A switch box needs a link that stops its side-hung door at 104 degrees, before the door's edge levers on the wall. Take the hinge axis as datum, x toward the door's free edge, y into the box. With the door shut, the link's pivot on the door is at (150, 10) mm. A fixed pin on the floor is at (240, 32). The door swings toward negative y. Both ends turn on brass bushes, 15.8 mm across and 4.4 mm long, with 22 mm flanges. The door's bush sits 8 mm higher than the floor's. Someone may lean on the open door with 100 N at its edge, 513 mm from the hinge. Indoors, 1,000 a year.

Swinging the door pivot through 104 degrees puts it 321.6 mm from the floor pin; shut, the two are 92.7 mm apart. One slotted strip covers that travel. The slot lets the bush's centre run from 89 to 321.7 mm, so the far end makes the stop and the near end never touches.

At full opening the strip pulls 108 mm from the hinge axis. The load is 100 x 513 / 108 = 475 N. I cut the strip from 4 mm mild steel, 30 mm wide, with a 17 mm slot. The two 6.5 mm rails have 52 mm² and see 9 MPa of pull. If they also take the whole moment of the 8 mm offset, 3,800 Nmm on 34.7 mm³, that adds 110 MPa, which mild steel holds. The thickness also suits the 4.4 mm bushes, which leaves it free to turn.

The 8 mm step is a slanted joggle between the pivot hole and the slot, so the sliding part stays flat. The pivot hole is 16.3 mm. Both ends are round, to turn without catching. It is laser cut, bent twice and zinc plated.

CAD program (CadQuery, mm):

```python
"""Door stay. The end of its slot stops the door before the door's edge can lever on the wall.

Drawn from the axis of its pivot hole, with x along the slot and z up from the underside of the sliding part.
HINGE, STAY_AT (pivot on the door) and STAY_PIN (pin on the floor) are measured from the box's middle and the shut door's outer face.
"""

import math

import cadquery as cq

T = 2
HALF = 250
LUG_REACH = 10
HINGE = cq.Vector(-HALF - LUG_REACH, T + LUG_REACH)
DOOR_OPEN, STAY_AT, STAY_PIN, STAY_RISE = 104, cq.Vector(-110, 22), cq.Vector(-20, 44), 8  # door stay
arm, turn = STAY_AT - HINGE, math.radians(-DOOR_OPEN)
opened = HINGE + cq.Vector(
    arm.x * math.cos(turn) - arm.y * math.sin(turn),
    arm.x * math.sin(turn) + arm.y * math.cos(turn),
)
STAY_L = (STAY_PIN - opened).Length
PLATE_T = 4
PLAY = 0.3
PIVOT_D = 16


def bend_edges(*points):
    """Edges across the sheet whose middles are at the given (x, z) points."""
    (x1, z1), (x2, z2) = points
    return cq.selectors.NearestToPointSelector((x1, 0, z1)) + cq.selectors.NearestToPointSelector((x2, 0, z2))


m, near = PLATE_T / 2, (STAY_PIN - STAY_AT).Length - 3
top = STAY_RISE + PLATE_T
k = m * math.tan(math.atan2(STAY_RISE, 56 - 26) / 2)  # shift of the corners at each bend

sheet = (
    cq.Workplane("XZ")
    .polyline([
        (-20, STAY_RISE), (26 - k, STAY_RISE), (56 - k, 0), (STAY_L + 20, 0),
        (STAY_L + 20, PLATE_T), (56 + k, PLATE_T), (26 + k, top), (-20, top),
    ])
    .close()
    .extrude(20, both=True)
    .edges(bend_edges((26 - k, STAY_RISE), (56 + k, PLATE_T)))
    .fillet(PLATE_T)
    .edges(bend_edges((26 + k, top), (56 - k, 0)))
    .fillet(2 * PLATE_T)
)
outline = cq.Workplane("XY").center(STAY_L / 2, 0).slot2D(STAY_L + 30, 30).extrude(top)
slot = (
    cq.Workplane("XY")
    .center((near + STAY_L) / 2, 0)
    .slot2D(STAY_L - near - 1 + PIVOT_D + 1, PIVOT_D + 1)
    .extrude(top)
)
pivot = cq.Workplane("XY").circle((PIVOT_D + PLAY) / 2).extrude(top)

result = sheet.intersect(outline).cut(slot).cut(pivot)
```
